- Keeps a hollow frame tube from being crushed where a castor is bolted through it.
- Tube: 30 square with 3 walls, so 24 clear inside. The castor's axis crosses it at mid-width. The holes in the tube can be cut to suit, up to 22.
- Castor: M12 stem from below, with a shoulder 33.6 across that seats on the tube's lower face.
- Nut: M12, 18 across flats, on the upper face. At 25 Nm it clamps with about 10 kN.
- Both seats must end up flat.
- It must stay in the tube when the castor is changed.
- Number needed: 40 a year.

The clamp force has to pass from nut to castor without bending the tube's walls, so a steel ring fills the 30 between the outer faces.

The bore is 12.2, which lets the M12 stem through with 0.2 of play. The welds round the thin ends can draw the bore in by about as much, so a 12.2 drill is run through it after welding. With 17.9 outside, the ring has 135 mm² of section, and 10 kN puts 74 MPa on it. S235 is strong enough and welds to the tube, which keeps the sleeve in place when the stem comes out.

Each outer end has a 1.5 chamfer. The weld fills that groove, makes up the section there and can be dressed flush, so nut and castor seat on a flat face. A fillet standing proud would tilt them. The sleeve is turned from bar, and both ends are alike, so it can go in either way up.

The model, in FreeCAD:

```python
"""Castor sleeve. Chamfered for welds that are dressed flush."""

import FreeCAD as App
import Part
from FreeCAD import Vector

TUBE = 30


def rims(shape, radius):
    """The circular edges of the given radius."""
    return [e for e in shape.Edges if isinstance(e.Curve, Part.Circle) and abs(e.Curve.Radius - radius) < 1e-6]


piece = Part.makeCylinder(8.95, TUBE).cut(Part.makeCylinder(6.1, TUBE + 2, Vector(0, 0, -1)))
piece = piece.makeChamfer(1.5, rims(piece, 8.95))
piece = piece.makeChamfer(0.3, rims(piece, 6.1))

result = piece
Part.show(result)
```
